When someone lifts our servo by its cable, no load may reach the solder joints. This part grips the cable and carries its plug; 1,500 a year.

Datum: the inner floor of the cover, on the cable's axis, z upward. The cover has a 7.3 mm hole down to z = -5.2, and below that a rubber bush fits round whatever comes through, down to -11. M1.6 threads stand at (-1, ±4.9). A circuit board lies 1.5 mm above the floor.

The cable is 6 mm across, with four cores, and its jacket ends at z = -4. The bought plug is 4 mm square with one corner cut off, 1.5 mm high, and its top belongs at z = 1. It must always face its socket the same way. Loads are 50 N of pull, and push and twist by hand.

Pull should go into the cover, not into screws. A flange 1 mm thick therefore lies on the inner floor, and the outward 50 N presses it down. Two countersunk screws take only push and twist. They sit 1 mm off the middle, so the anchor fits one way round, and a window with the plug's cut corner fixes the plug too.

The tube is 7.2 mm outside and 6.1 mm inside, so the jacket slides in. A ring crimp 0.35 mm deep then narrows the bore to 5.4 mm and bites 0.3 mm into the jacket on each side. That needs a ductile metal, hence brass C260. The piece is turned from bar, and the flange is milled to 7.4 mm wide. Between jacket and plug, 3.5 mm of tube stays free for soldered cores and potting.

The part in FreeCAD (millimetres):

```python
"""Cable anchor. Here z = 0 lies 0.8 below the cover's inner floor, on the cable's axis."""

import FreeCAD as App
import Part
from FreeCAD import Vector

BOSS_L = 10.2
FLOOR_Z = 0.8
SLEEVE_D = 7.2
SLEEVE_BORE = 6.1
SLEEVE_END_Z = -7.4
CRIMP_Z = -5.9
CRIMP_DEPTH = 0.35
FLANGE_D = 13.8
FLANGE_W = 7.4
FLANGE_T = 1
SINK_D = 3.3
ANCHOR_SCREWS = [(-1, 4.9), (-1, -4.9)]  # off the middle, so that the anchor fits one way only
PLUG_W, PLUG_R, PLUG_KEY, PLUG_H, PLUG_PLAY = 4, 0.8, 1.2, 1.5, 0.05
FLANGE_TOP = FLOOR_Z + FLANGE_T
PLUG_Z = FLANGE_TOP - PLUG_H
BOARD_HOLE = 1.8


def plug_body(height, play=0):
    """The cable plug's body; one corner is cut off as a key."""
    half = PLUG_W / 2 + play
    points = [(-half, -half), (half, -half), (half, half - PLUG_KEY), (half - PLUG_KEY, half), (-half, half)]
    outline = Part.makePolygon([Vector(x, y, 0) for x, y in points + points[:1]])
    plug = Part.Face(outline).extrude(Vector(0, 0, height))
    upright = [e for e in plug.Edges if e.BoundBox.ZLength > height / 2]
    return plug.makeFillet(PLUG_R + play, upright)


def half_section(points):
    """Half the section of a turned piece, as (radius, z)."""
    return Part.Face(Part.makePolygon([Vector(r, 0, z) for r, z in points + points[:1]]))


def ribs(foot, crest, levels, half):
    """Part of a half section, running upward: a flat-topped rib at each level."""
    return [p for z in levels for p in ((foot, z - half), (crest, z - half / 2), (crest, z + half / 2), (foot, z + half))]


crimp = CRIMP_DEPTH

bore, sleeve = SLEEVE_BORE / 2, SLEEVE_D / 2
inner, outer = (ribs(r, r - crimp, [CRIMP_Z], 0.8) if crimp else [] for r in (bore, sleeve))
section = half_section([(0, PLUG_Z), (bore, PLUG_Z), *inner[::-1], (bore, SLEEVE_END_Z), (sleeve - 0.2, SLEEVE_END_Z), (sleeve, SLEEVE_END_Z + 0.2), *outer,
                        (sleeve, FLOOR_Z), (FLANGE_D / 2, FLOOR_Z), (FLANGE_D / 2, FLANGE_TOP), (0, FLANGE_TOP)])
anchor = section.revolve(Vector(0, 0, 0), Vector(0, 0, 1), 360)
anchor = anchor.common(Part.makeBox(FLANGE_W, 2 * FLANGE_D, 4 * BOSS_L, Vector(-FLANGE_W / 2, -FLANGE_D, -2 * BOSS_L)))
anchor = anchor.cut(plug_body(FLANGE_TOP, PLUG_PLAY))

down = Vector(0, 0, -1)
sink_depth = (SINK_D - BOARD_HOLE) / 2  # 90 degree countersink
for x, y in ANCHOR_SCREWS:
    top = Vector(x, y, FLANGE_TOP)
    anchor = anchor.cut(Part.makeCylinder(BOARD_HOLE / 2, FLANGE_T, top, down))
    anchor = anchor.cut(Part.makeCone(SINK_D / 2, BOARD_HOLE / 2, sink_depth, top, down))

result = anchor.removeSplitter()
Part.show(result)
```
